This housing holds the stator of a 4.5 kW hoist motor (31 N m, 75 N m starting, 25 % duty), hangs it from the hoist's casing and sheds its heat into air that a fan blows along it. From the casing's face: the drive shield ends at 10 mm and the brake shield starts at 210 mm, each with a 215.94 mm spigot 4 mm long; the stator, 210.12 mm across, lies from 38 to 158 mm, its winding heads 34 mm beyond; four M12 bolts sit on a 306 mm circle at 45 degrees, the shields' M8 screws on 256 mm at 0 and 250 mm at 45 degrees. A cowl of 277 mm bore starts at 182 mm, with M6 screws at 198 mm, 27 degrees off horizontal; a 70 x 72 mm switch-box foot sits in front at 143 mm, 142.2 mm off the axis, its leads entering at 164 mm; an M8 eye bolt goes on top. Two M6 screws hold the switch box at 150 mm, 26 mm above and below the axis; three M5 screws hold the motor cable's clips underneath at 146 mm, 142 mm off the axis, 18 degrees to either side of straight down and 54 degrees to the rear; the rating plate, bent to a radius of 143 mm, takes four 2.5 mm drive rivets at 65 and 145 mm, 63 and 81 degrees up from the front; an M6 set screw secures the stator from below at 98 mm; 2000 a year.

Fins, flange and pads in one piece call for a casting, and grey iron carries heat and machines easily. The barrel is 234 mm across. Its 210 mm seat, from 37 to 130 mm, grips the stator with 0.12 mm of interference and has 12 mm of wall behind it. On both sides the bore opens to 216 mm, which takes the shields' spigots and clears the winding. The 12 mm flange is 340 mm across for the M12 bolts. Twenty fins, 5 mm thick at the crest, stand out to a radius of 142 mm. The four in line with the bolts start only at 84 mm, to leave room for a spanner, and all of them slope down at the cowl so that the air can get in between. The cowl's four bosses are turned to 276.4 mm. The 16 mm lead hole opens into the wide bore above the winding head.

CAD program (CadQuery, mm):

```python
"""Hoist motor frame. z runs from the casing's face toward the fan, x to the front and y up."""

from math import acos, cos, radians, sin
import cadquery as cq

DRAFT = 1
CAST_FILLET = 3
RIB_FILLET = 2
DATA_PLATE_T = 0.5
DRIVE_RIVET_D = 2.5
STATOR_D, BORE_D = 210, 216
STATOR_SEAT = (37, 130)
CORE = (38, 158)
BARREL_R = 117
FLANGE = (10, 22)
FLANGE_R = 170
FLANGE_EDGE = 2
ROOT = 4
END = 210
TIE_R, TIE_D, TIE_PITCH = 128, 8, 1.25
EAR_R, EAR_W = 125, 18
MOTOR_BOLT_R, MOTOR_BOLT_HOLE = 153, 13.5
COWL_START, COWL_R, COWL_T = 182, 140, 1.5
COWL_SCREW = (6, 198)
COWL_ANGLES = (27, 153, 207, 333)
FINS, FIN_R, FIN_T = 20, 142, 5
COWL_PLAY, COWL_SEAT_W = 0.3, 18  # the bosses that carry the cowl are turned
EYE_AT = 111
EYE_SEAT = 145
PLATE_R = FIN_R + 1
PLATE_SPAN, PLATE_ARC = (60, 150), (60, 84)
PLATE_INSET = (3, 5)  # its rivets stand so many degrees and mm from its edges
BOX_GASKET_GAP = 0.8
SWITCH_FOOT = (70, 72, 8)
SWITCH_FOOT_AT = (7, 0)
SWITCH_AT = 150
SWITCH_PAD = 143
LEAD_HOLE_D = 16
SWITCH_BOX_HOLES = [(0, -26), (0, 26)]
LEAD_HOLE = (-14, 0)
CABLE_CLIP_ANGLES = (216, 252, 288)
CABLE_CLIP_AT = 146


def polar(r, angle):
    return r * cos(radians(angle)), r * sin(radians(angle))


def ring_of(r, angles):
    return [polar(r, angle) for angle in angles]


def evenly(count, start=0):
    return [start + k * 360 / count for k in range(count)]


def turn(angle):
    return cq.Location((0, 0, 0), (0, 0, 1), angle)


def radial(angle, r, station):
    """A place on a cylinder, with z pointing outward and y round it."""
    return turn(angle) * cq.Location((r, 0, station), (0, 1, 0), 90)


DIAGONALS = evenly(4, 45)
EYE = radial(90, EYE_SEAT, EYE_AT)
COWL_SCREWS = [radial(angle, COWL_R, COWL_SCREW[1]) for angle in COWL_ANGLES]
CABLE_CLIPS = [radial(angle, FIN_R, CABLE_CLIP_AT) for angle in CABLE_CLIP_ANGLES]
STATOR_SCREW = radial(270, BARREL_R, sum(CORE) / 2)
MOTOR_RIVETS = [
    radial(angle, PLATE_R + DATA_PLATE_T, station)
    for angle in (PLATE_ARC[0] + PLATE_INSET[0], PLATE_ARC[1] - PLATE_INSET[0])
    for station in (PLATE_SPAN[0] + PLATE_INSET[1], PLATE_SPAN[1] - PLATE_INSET[1])
]
SWITCH_ON_FRAME = radial(0, SWITCH_PAD, SWITCH_AT)


def band(a, b):
    """The outline of a band drawn tight round two circles (x, radius) on the x axis."""
    (xa, ra), (xb, rb) = a, b
    normal = acos((ra - rb) / (xb - xa))
    c, s = cos(normal), sin(normal)
    return (
        cq.Workplane("XY")
        .moveTo(xa + ra * c, ra * s)
        .threePointArc((xa - ra, 0), (xa + ra * c, -ra * s))
        .lineTo(xb + rb * c, -rb * s)
        .threePointArc((xb + rb, 0), (xb + rb * c, rb * s))
        .close()
    )


def placed(piece, places):
    """Copies of a piece at these places."""
    solid = piece.solids().val()
    return [solid.moved(place) for place in places]


def boss(d, start, end, places):
    """Round bosses between two stations, at places."""
    cylinder = cq.Workplane("XY", origin=(0, 0, start)).cylinder(end - start, d / 2, centered=(True, True, False))
    return placed(cylinder, places)


def blend(body, pieces, r=RIB_FILLET):
    """Adds pieces to the body and fillets their roots."""
    joined = cq.Workplane(obj=body.val().fuse(*pieces).clean())
    old_edges = [edge for shape in (body.val(), *pieces) for edge in shape.Edges()]
    roots = cq.Compound.makeCompound(joined.val().Edges()).cut(*old_edges)
    return joined.newObject(roots.Edges()).fillet(r)


def fins(body, angles, *corners):
    """Fins with this side view; they thin toward a rounded crest. A third number rounds that corner."""
    root, half = BARREL_R - 2, FIN_T / 2
    points = [(root, corners[0][1]), *[corner[:2] for corner in corners], (root, corners[-1][1])]
    fin = cq.Workplane("XZ").polyline(points).close().extrude(FIN_T, both=True)
    for x, z, radius in [corner for corner in corners if len(corner) == 3]:
        fin = fin.edges(cq.selectors.NearestToPointSelector((x, 0, z))).fillet(radius)
    fin = fin.intersect(band((root - 3, half + 1), (FIN_R - half - 0.1, half)).extrude(END))
    return blend(body, placed(fin, [turn(angle) for angle in angles]))


# The barrel with its flange, and the lugs that take the brake shield
body = (
    cq.Workplane("XZ")
    .moveTo(0, FLANGE[0])
    .lineTo(FLANGE_R, FLANGE[0])
    .lineTo(FLANGE_R, FLANGE[1] - FLANGE_EDGE)
    .tangentArcPoint((-FLANGE_EDGE, FLANGE_EDGE))
    .lineTo(BARREL_R + ROOT, FLANGE[1])
    .tangentArcPoint((-ROOT, ROOT))
    .lineTo(BARREL_R, END)
    .lineTo(0, END)
    .close()
    .revolve(360, (0, 0, 0), (0, 1, 0))
)
lug = (
    band((BARREL_R - 6, EAR_W / 2 + 1), (EAR_R, EAR_W / 2))
    .extrude(3.5 * TIE_D, taper=DRAFT)
    .faces(">Z")
    .edges()
    .fillet(CAST_FILLET)
    .mirror("XY")
    .translate((0, 0, END))
)
body = blend(body, placed(lug, [turn(angle) for angle in DIAGONALS]))

for d, places in ((22, [EYE]), (14, COWL_SCREWS), (14, CABLE_CLIPS)):
    body = blend(body, boss(d, BARREL_R - EYE_SEAT - 2, 0, places))

tail, short_tail = [
    [(FIN_R, end - 20, 12), (BARREL_R + 6, end)] for end in (COWL_START + 4, COWL_START - 5)
]
body = fins(body, DIAGONALS, (BARREL_R + 3, 84), (FIN_R, 94, 6), *short_tail)  # cut short for a spanner on the flange bolts
body = fins(
    body,
    [angle for angle in evenly(FINS, 180 / FINS) if angle not in DIAGONALS],
    (FIN_R, FLANGE[1] - 1),
    *tail,
)

width, height, corner = SWITCH_FOOT
foot = (
    cq.Workplane("XY")
    .box(width, height, 36 - BOX_GASKET_GAP, centered=(True, True, False))
    .edges("|Z")
    .fillet(corner)
    .translate((*SWITCH_FOOT_AT, -36))
)
body = blend(body, placed(foot, [SWITCH_ON_FRAME]))
body = blend(body, boss(10, BARREL_R - PLATE_R - 2, -DATA_PLATE_T - 0.1, MOTOR_RIVETS))

# Stator seat and the wider bore on both sides of it
for d, start, end in (
    (STATOR_D, *STATOR_SEAT),
    (BORE_D, FLANGE[0], STATOR_SEAT[0]),
    (BORE_D, STATOR_SEAT[1], END),
):
    body = body.cut(cq.Workplane("XY", origin=(0, 0, start)).circle(d / 2).extrude(end - start))

# Turned cowl seat
seat_r = COWL_R - COWL_T - COWL_PLAY
body = body.cut(
    cq.Workplane("XY", origin=(0, 0, COWL_SCREW[1] - COWL_SEAT_W / 2))
    .circle(seat_r + 5)
    .circle(seat_r)
    .extrude(COWL_SEAT_W)
)

# Each row: diameter, depth, places
flange_t = FLANGE[1] - FLANGE[0]
holes = [
    (MOTOR_BOLT_HOLE, flange_t + 0.5,
     [cq.Location((x, y, FLANGE[0]), (0, 1, 0), 180) for x, y in ring_of(MOTOR_BOLT_R, DIAGONALS)]),
    (TIE_D, flange_t + 4 * TIE_PITCH,
     [cq.Location((x, y, FLANGE[0]), (0, 1, 0), 180) for x, y in ring_of(TIE_R, evenly(4))]),
    (TIE_D, 2.5 * TIE_D, [cq.Location((x, y, END)) for x, y in ring_of(EAR_R, DIAGONALS)]),
    (6, BARREL_R - STATOR_D / 2 + 4, [STATOR_SCREW]),
    (8, 18, [EYE]),
    (5, 12, CABLE_CLIPS),
    (COWL_SCREW[0], 16, COWL_SCREWS),
    (DRIVE_RIVET_D, 7, MOTOR_RIVETS),
    (6, 15, [SWITCH_ON_FRAME * cq.Location((x, y, 0)) for x, y in SWITCH_BOX_HOLES]),
    (LEAD_HOLE_D, 40, [SWITCH_ON_FRAME * cq.Location((*LEAD_HOLE, 0))]),
]
for d, depth, places in holes:
    body = body.cut(cq.Compound.makeCompound(boss(d, -depth, 1, places)))

result = body
```
